- Pivot pin on which a gimbal ring swings ±4° in a robot's chassis. Four a machine, so 400 a year.
- Datum: the end face of the aluminium ring, which has an M12 thread 20 mm deep.
- A 1 mm shim ring, bore 20.1 mm, lies on that face.
- The chassis plate stands from 2.7 to 15.4 mm. Its lined bush has a 20 mm bore, is 11.5 mm long and begins at 1.2 mm with its flange.
- The pin goes in from outside, through plate and bush.
- Load across the pin at the bush: 1.25 kN, from body weight and steering together, reversing.
- Slurry splash; must not work loose.

The pin screws into the ring and turns with it, so all movement is in the lined bush. The journal is 19.96 mm, for 0.04 mm of play, and 16 mm long. That puts the head 0.6 mm outside the chassis plate, where it can't clamp the joint. Pressure in the bush is 1,250 / (20 x 11.5) = 5.4 MPa.

The journal's end is a shoulder that seats hard on the ring. The M12 thread beyond it is 17 mm long, inside the 20 mm available, with a relief so that the shoulder really lands. With the load 7 mm out and the first thread 3.15 mm in, the relief would see 1,250 x 10.1 / 87 = 145 MPa without the shoulder's help. C45 bears that as a steady load, but this one reverses and the groove is sharp, so the shoulder has to stay tight. I set the pin with medium threadlocker and tighten it to 30 N m. That clamps with about 12 kN, where 3 kN keeps the shoulder from lifting, and the pin can't work loose.

I turn it from 23.8 mm hexagon bar. The bar's own flats make the 8 mm head, and journal, shoulder and thread come from one chucking, so they run true. Zinc plating protects it.

CAD program (FreeCAD, mm):

```python
"""Outer pin.

z = 0 is the ring's end face. The thread points to +z, into the ring; journal and head lie towards -z, outward.
"""

import FreeCAD as App
import Part
from FreeCAD import Vector
from math import cos, radians, sin

PLATE = 12.7
COARSE = {3: 0.5, 4: 0.7, 5: 0.8, 6: 1, 8: 1.25, 10: 1.5, 12: 1.75}
RUN = 0.04  # a journal's play in its bush
LEAD = 0.5  # lead-in chamfer
PIVOT_D = 20
PIVOT_GAP = 1.7
HANGER_Y = 191
PIVOT_SHIM = 1  # shim ring, picked to take up what welding does to the distance between the chassis plates
RING_Y = HANGER_Y - PIVOT_GAP - PIVOT_SHIM


def lathe(*corners):
    """The half section of a round piece, from corners (diameter, z)."""
    points = [Vector(d / 2, 0, z) for d, z in corners]
    return Part.Face(Part.makePolygon(points + points[:1]))


def stud_end(d, tip, shoulder, pitch=None):
    """Corners of a male thread, from its chamfered tip to the relief at its shoulder."""
    pitch, way = pitch or COARSE[d], 1 if shoulder > tip else -1
    root, relief = round(d - 1.4 * pitch, 1), shoulder - way * relief_width(pitch)
    return [(root, tip), (d, tip + way * (d - root) / 2), (d, relief), (root, relief), (root, shoulder)]


def relief_width(pitch):
    return next(w for w in (2, 2.65, 3.15, 4.15, 6) if w >= 1.75 * pitch)


OUTER_AF = 23.812
PIN_HEAD = 8
PIN_THREAD = 17
OUTER_JOURNAL = HANGER_Y - RING_Y + PLATE + 0.6


def pin_outside(journal):
    return [*stud_end(12, PIN_THREAD, 0), (PIVOT_D - RUN - 1, 0), (PIVOT_D - RUN, -LEAD), (PIVOT_D - RUN, -journal)]


journal = OUTER_JOURNAL
af = OUTER_AF

section = lathe((0, PIN_THREAD), *pin_outside(journal), (0, -journal))
pin = section.revolve(Vector(0, 0, 0), Vector(0, 0, 1), 360)

corner_r = af / 2 / cos(radians(30))
hexagon = [Vector(corner_r * cos(radians(60 * k)), corner_r * sin(radians(60 * k)), -journal) for k in range(6)]
head = Part.Face(Part.makePolygon(hexagon + hexagon[:1])).extrude(Vector(0, 0, -PIN_HEAD))

result = pin.fuse(head).removeSplitter()
Part.show(result)
```
